The 5 mm stainless lock pin of a telescopic handle needs a guide that passes its 500 N of side load into the outer tube. Measured up from the tubes' axis, the inner tube's flat slides past at 9 mm, the outer tube's wall lies at 10.3 to 11.5 mm with a 7.7 mm hole, and a glass-filled nylon collar above it has a 7.42 mm hole up to a pocket floor at 14 mm, where a lever's nose comes to rest at 15 mm. The guide must also stop the collar shifting along the tube under a 500 N pull; the place is wet and gritty, and 100,000 are wanted each year.

One flanged bush does both jobs. Its 7.5 mm body presses into the collar and passes through the tube's hole, so it keys the two together. The side load bears on the tube's wall at 500 / (7.5 × 1.2) = 56 MPa, which aluminium takes easily. The nylon collar steadies the bush against tilting, and pushes it along the tube only when a stop takes the load.

The body reaches down to 9.5 mm, 0.5 mm above the sliding inner tube, so that the pin is supported close to where it is sheared. The 5.15 mm bore lets the pin drop freely. The flange, 10 mm across and 1 mm thick, sets the depth and gives the lever's nose a metal rest, which in turn keeps the bush in.

Brass doesn't rust against the stainless pin. It is also soft enough to cold head from wire, with the web pierced out, which wastes little metal at this volume. A small lead on the lower edge starts it in the collar. Nickel plating finishes it.

CAD program (OpenSCAD, mm):

```openscad
// Lock bush.

$fn = 96;

LEAD_H = 0.4;
WELL_Z = 14;
FLOOR_Z = 15;
BUSH_D = 7.5;
BUSH_BORE = 5.15;
BUSH_RIM = 10;
BUSH_Z = 9.5;

r = BUSH_D / 2;
bore = BUSH_BORE / 2;
rim = BUSH_RIM / 2;

rotate_extrude()
    polygon([
        [bore, BUSH_Z],
        [r - LEAD_H, BUSH_Z],
        [r, BUSH_Z + LEAD_H],
        [r, WELL_Z],
        [rim, WELL_Z],
        [rim, FLOOR_Z],
        [bore, FLOOR_Z],
    ]);
```
